A spring-applied holding brake needs a magnet body that houses its coil and springs and pulls a steel armature back to release it. Lengths count from the pole face; angles run one way round from the first spacer.

- Armature: flat steel ring, 0.2 mm off the pole face when braking, with notches in its rim that clear the spacers, the heads of the M5 screws and the coil's leads.
- Six springs, 7.6 mm across, 138 N each at 21.2 mm length, on a 99 mm circle from 30°.
- Coil: 64.4 to 87.6 mm across, 17.6 mm high; two leads leave at 45°.
- Three spacers on M4 screws, 99 mm circle, from 0°.
- Rear bracket: seat 24 mm behind the pole face, with a centring recess 47 mm across and 2 deep, chamfered 0.5 at its mouth; three M5 screws on the 99 mm circle from 60°, put in from the pole side.
- A 42 mm bearing must pass through the middle.
- Room: 112 mm across. About 120 °C.
- 3,000 a year.

The body is the magnet's iron path, so it is mild steel, turned from a slug, with the coil groove and pockets milled, and zinc plated.

The bore is 43 mm to pass the bearing, and the outside 110. The groove, 64 to 88 mm and 18 deep, leaves an inner pole of about 1,700 mm² and an outer one of about 2,800 after chamfers and holes, of which the notched armature covers about 2,400. Pulling 828 N across both takes about 1.4 mWb. The 6 mm wall behind the coil has 6 × π × 64 = 1,200 mm² at the inner pole, so it carries about 1.2 T, which leaves reserve for a stronger pull.

Springs, spacers and mounting screws share the outer pole, 30° apart. The spring pockets are 8 mm across and 21 deep, so each spring stands 0.2 mm proud to reach the armature. A 46.9 mm spigot, 1.5 high, centres the body, and a 6 mm slot at 45° lets the leads out.

The model, in build123d:

```python
"""Brake body. The magnet: z = 0 is its pole face, its spigot enters the rear bracket, and its bore leads the rear bearing to its seat."""

import functools
import math
from build123d import *

BRAKE_PLAY = 0.1
LEAD_IN = 0.5
DRILL_POINT = 140
PITCH = {2.5: 0.45, 3: 0.5, 4: 0.7, 5: 0.8, 6: 1, 8: 1.25}
CLEAR = {2.5: 2.7, 3: 3.4, 4: 4.5, 5: 5.5, 6: 6.6}
BRAKE_RECESS_D = 47
BRAKE_D = 110
BRAKE_BORE = 43
BRAKE_L = 24
BRAKE_SPIGOT_D = BRAKE_RECESS_D - BRAKE_PLAY
BRAKE_SPIGOT_H = 1.5
COIL_ID = 64
COIL_OD = 88
COIL_DEPTH = 18
BRAKE_PCD, SPACER_ANGLE, SPRING_ANGLE, BRAKE_SCREW_ANGLE, LEAD_ANGLE = 99, 0, 30, 60, 45
SPRINGS = 6
SPRING_HOLE_D = 8
SPRING_HOLE_DEPTH = 21
SPACER_THREAD = 8
LEAD_SLOT_W = 6
LEAD_SLOT_DEPTH = 6
TOP, BASE = (Align.CENTER, Align.CENTER, Align.MAX), (Align.CENTER, Align.CENTER, Align.MIN)


def tan(angle):
    return math.tan(math.radians(angle))


def outline(points, plane=Plane.XY):
    """A face through points (u, v); a third number rounds that corner."""
    with BuildSketch(plane) as sketch:
        Polygon(*[p[:2] for p in points], align=None)
        for u, v, *radius in points:
            if radius:
                fillet(sketch.vertices().sort_by_distance((u, v, 0))[0], radius[0])
    return sketch.sketch


def section(points):
    """Half of a round piece, from (radius, z) points, to revolve about z."""
    return outline(points, Plane.XZ)


def ring(inner, outer, z0, z1, edge=0):
    """The section of a plain ring, with its four edges chamfered."""
    a, b = inner / 2, outer / 2
    if not edge:
        return section([(a, z0), (b, z0), (b, z1), (a, z1)])
    return section([(a + edge, z0), (b - edge, z0), (b, z0 + edge), (b, z1 - edge), (b - edge, z1), (a + edge, z1), (a, z1 - edge), (a, z0 + edge)])


def drill_depth(size, thread):
    """How deep the tap drill's full diameter goes for a blind thread."""
    return round(thread + 2 * PITCH[size], 1)


def point_length(d):
    return d / 2 / tan(DRILL_POINT / 2)


@functools.cache
def blind_hole(d, depth):
    """A drilled hole that goes down from z = 0."""
    with BuildPart() as hole:
        revolve(section([(0, 0), (d / 2, 0), (d / 2, -depth), (0, -depth - point_length(d))]), Axis.Z)
    return hole.part


@functools.cache
def tapped_hole(size, thread):
    """A blind tapped hole that goes down from z = 0."""
    with BuildPart() as hole:
        add(blind_hole(size - PITCH[size], drill_depth(size, thread)))
        Cylinder(size / 2, thread, align=TOP)
    return hole.part


def from_front(z):
    """A face that looks toward -z, where the armature lies. Patterns on it are mirrored in y."""
    return Plane((0, 0, z), x_dir=(1, 0, 0), z_dir=(0, 0, -1))


r, bore, spigot, end = BRAKE_D / 2, BRAKE_BORE / 2, BRAKE_SPIGOT_D / 2, BRAKE_L + BRAKE_SPIGOT_H
with BuildPart() as body:
    revolve(section([(bore, LEAD_IN), (bore + LEAD_IN, 0), (r - LEAD_IN, 0), (r, LEAD_IN), (r, BRAKE_L - LEAD_IN), (r - LEAD_IN, BRAKE_L), (spigot, BRAKE_L, 0.4), (spigot, end - 0.3), (spigot - 0.3, end), (bore, end)]), Axis.Z)
    revolve(ring(COIL_ID, COIL_OD, 0, COIL_DEPTH), Axis.Z, mode=Mode.SUBTRACT)
    with PolarLocations(BRAKE_PCD / 2, SPRINGS, SPRING_ANGLE):
        Cylinder(SPRING_HOLE_D / 2, SPRING_HOLE_DEPTH, align=BASE, mode=Mode.SUBTRACT)
    with PolarLocations(BRAKE_PCD / 2, 3, BRAKE_SCREW_ANGLE):
        Hole(CLEAR[5] / 2)
    with Locations(from_front(0)), PolarLocations(BRAKE_PCD / 2, 3, -SPACER_ANGLE):
        add(tapped_hole(4, SPACER_THREAD), mode=Mode.SUBTRACT)
    with PolarLocations(BRAKE_PCD / 2, 1, LEAD_ANGLE):
        Box(BRAKE_D - COIL_OD - 6, LEAD_SLOT_W, LEAD_SLOT_DEPTH, align=BASE, mode=Mode.SUBTRACT)

result = body.part
```
